A round instrument cup hangs under an underwater vehicle from a lid, held by screws; two clasps, at front and back, are a second hold that keeps the cup on if those screws let go, which makes 40 clasps a year. Measured up from the cup's bottom, its side is 135 mm across and 31 mm high with an M3 thread, 7 mm deep, at 4.5 mm, and the lid above it is 129 mm across and 6 mm thick, with 12 mm of free room over it. A rope caught round the cup can pull it down with 92 N, all on one clasp, in sea water.

The shape is a flat hook, so it is cut from 9.53 mm 6061-T6 plate, with one hole drilled across. No bend is needed, and the hook can't straighten as a bent strip might.

The stem is 6 mm thick and runs up the cup's side. At 37 mm a 4 mm lip turns inward by 9 mm. The lid is 3 mm smaller in radius than the cup, so the lip still covers 6 mm of it. With the whole 92 N on the lip's tip, bending is 92 x 9 = 830 N mm, or 33 MPa.

The hole is 4 mm for an M3 screw. That half millimetre each way lets the lip be set down on the lid before the screw is tightened, whatever the heights come to. A tab also stands out 7 mm at the top, and the outer corners are rounded.

CAD program (build123d, mm):

```python
"""Chin clasp. x is outward from the cup's side, y is up from its bottom."""

from build123d import *

CHIN_H = 31
CHIN_LID_T = 6
CLASP_W, CLASP_T, CLASP_LIP, CLASP_TAB, CLASP_SCREW_Z, CLASP_HOLE_D = 9.53, 6, 9, 7, 4.5, 4  # the wide hole lets the lip be set down on the lid


def rad(size):
    """A rounded corner, where a plain number is a chamfer."""
    return "round", size


def outline(*points, plane=Plane.XY):
    """A face through (x, y) or (x, y, corner)."""
    with BuildSketch(plane) as face:
        with BuildLine():
            Polyline(*[p[:2] for p in points], close=True)
        make_face()
        for x, y, corner in (p for p in points if len(p) > 2):
            vertex = face.vertices().sort_by_distance((x, y, 0))[0]
            if isinstance(corner, tuple):
                fillet(vertex, corner[1])
            else:
                chamfer(vertex, corner)
    return face.sketch


CLASP_H = CHIN_H + CHIN_LID_T

with BuildPart() as clasp:
    extrude(outline((0, -1), (CLASP_T, -1, rad(3)), (CLASP_T, CLASP_H - 1, rad(2)), (CLASP_T + CLASP_TAB, CLASP_H), (CLASP_T + CLASP_TAB, CLASP_H + 4, rad(2)),
                    (-CLASP_LIP, CLASP_H + 4, rad(2)), (-CLASP_LIP, CLASP_H), (0, CLASP_H, rad(2))), CLASP_W / 2, both=True)
    with Locations(Pos(0, CLASP_SCREW_Z) * Rot(0, 90, 0)):
        Hole(CLASP_HOLE_D / 2)

result = clasp.part
```
